A spring brake on a motor is opened by hand with a rocking arm. It tips on the flat back of the brake's magnet and pulls two studs that lift the pressure plate.

Datum: the magnet's back face and the motor axis, with x toward the hand lever.

- Motor shaft: 14 mm, turning through the arm. The arm tips by about 3 degrees.
- Studs: M5, at x = 0, y = ±16.5. Each has a 15 mm washer with its underside 16.5 mm above the datum.
- Play between arm and washers: 1.5 to 2 mm, or a worn brake can't close.
- Return springs: 8 mm across, 11 mm long as fitted, round the studs under the washers.
- Fixed nuts, 9.2 mm across corners, at (47, 17), (-38, 32) and (-9, -49).
- Lever: 10 mm rod, M10 x 1, 15 mm screwed in, ending at x = 150. Pull 200 N at its end.
- 5,000 a year.

The arm is bent at every pull and may be jerked, so it is ductile iron, sand cast to its outline and milled flat on both sides.

It is 15 mm thick, which leaves 1.5 mm of play under the washers. The heel is at x = -26. A pull at x = 150 then has 176 mm of leverage against 33.5 mm at the washers' far edge, a gain of 5.

The body is 54 mm wide to surround the studs. The tail narrows to 18 mm and passes the nut at (47, 17) by about 3.5 mm. A 19 mm bore clears the shaft by 2.5 mm, ample for 3 degrees of tilt.

The stud holes are 6.6 mm, opened to 9 mm for a depth of 9.5. With the 1.5 mm play, that gives the springs their 11 mm.

The lever's thread enters the tail's end at mid-thickness. Round its inner end, 200 N x 115 mm bends the tail with about 40 MPa, far below what the iron bears.

CAD program (build123d, mm):

```python
"""Release arm."""

from math import cos, radians, sin, tan
from build123d import *

DRAFT = 1.5
CUT = Mode.SUBTRACT
PITCH = {3: 0.5, 4: 0.7, 5: 0.8, 6: 1, 8: 1.25, 10: 1, 12: 1.75, 16: 1.5}  # by thread size; the lever's is M10 x 1
PULL_R = 16.5
LINING = 3
CARRIER_T = 5
ARM_T = 15
ARM_HEEL = 26
ARM_W = 54
ARM_TAIL = 50
ARM_BORE = 19
RELEASE_PLAY = 1.5
TAIL_W = 18
LEVER_D = 10
LEVER_THREAD = 15
DISC_T = CARRIER_T + 2 * LINING
ARM_POCKET = DISC_T - RELEASE_PLAY


def outline(points):
    """A face through (u, v) corners; a third number rounds that corner."""
    with BuildSketch() as face:
        Polygon(*[p[:2] for p in points], align=None)
        for u, v, radius in (p for p in points if len(p) > 2):
            fillet(face.vertices().sort_by_distance((u, v, 0))[0], radius)
    found = face.sketch.face()
    return found if found.normal_at().Z > 0 else -found


def turned(*points):
    """A solid of revolution about Z through (radius, z) corners."""
    with BuildPart() as part:
        with BuildSketch(Plane.XZ):
            add(outline(points))
        revolve(axis=Axis.Z)
    return part.part


def tap_depths(grip, d):
    """Thread and hole for a screw that enters by grip."""
    return grip + 1.5 * PITCH[d], grip + 3.5 * PITCH[d]


def tapped(d, grip):
    """A blind tapped hole down from z = 0, ending in the drill's point."""
    (thread, hole), core = tap_depths(grip, d), (d - PITCH[d]) / 2
    return turned((0, 0), (d / 2, 0), (d / 2, -thread), (core, -thread), (core, -hole), (0, -hole - core * tan(radians(20))))


def around(radius, count, start=0):
    return [(radius * cos(a := radians(start + 360 * k / count)), radius * sin(a)) for k in range(count)]


ARM_HOLES = around(PULL_R, 2, 90)


def arm_casting(stock=0):
    half, tail = ARM_W / 2, TAIL_W / 2
    with BuildPart() as part:
        with BuildSketch(Plane.XY.offset(-stock)):
            add(outline([(-ARM_HEEL, -14, 4), (-10, -half, 10), (12, -half, 12), (32, -tail, 12), (ARM_TAIL, -tail, 2), (ARM_TAIL, tail, 2), (32, tail, 12), (12, half, 12), (-10, half, 10), (-ARM_HEEL, 14, 4)]))
        extrude(amount=ARM_T + 2 * stock, taper=DRAFT)
    return part.part


with BuildPart() as part:
    add(arm_casting())
    Hole(ARM_BORE / 2)
    with Locations(*[(x, y, ARM_T) for x, y in ARM_HOLES]):
        CounterBoreHole(3.3, 4.5, ARM_POCKET)
    add(Location((ARM_TAIL, 0, ARM_T / 2), (0, 90, 0)) * tapped(LEVER_D, LEVER_THREAD), mode=CUT)

result = part.part
```
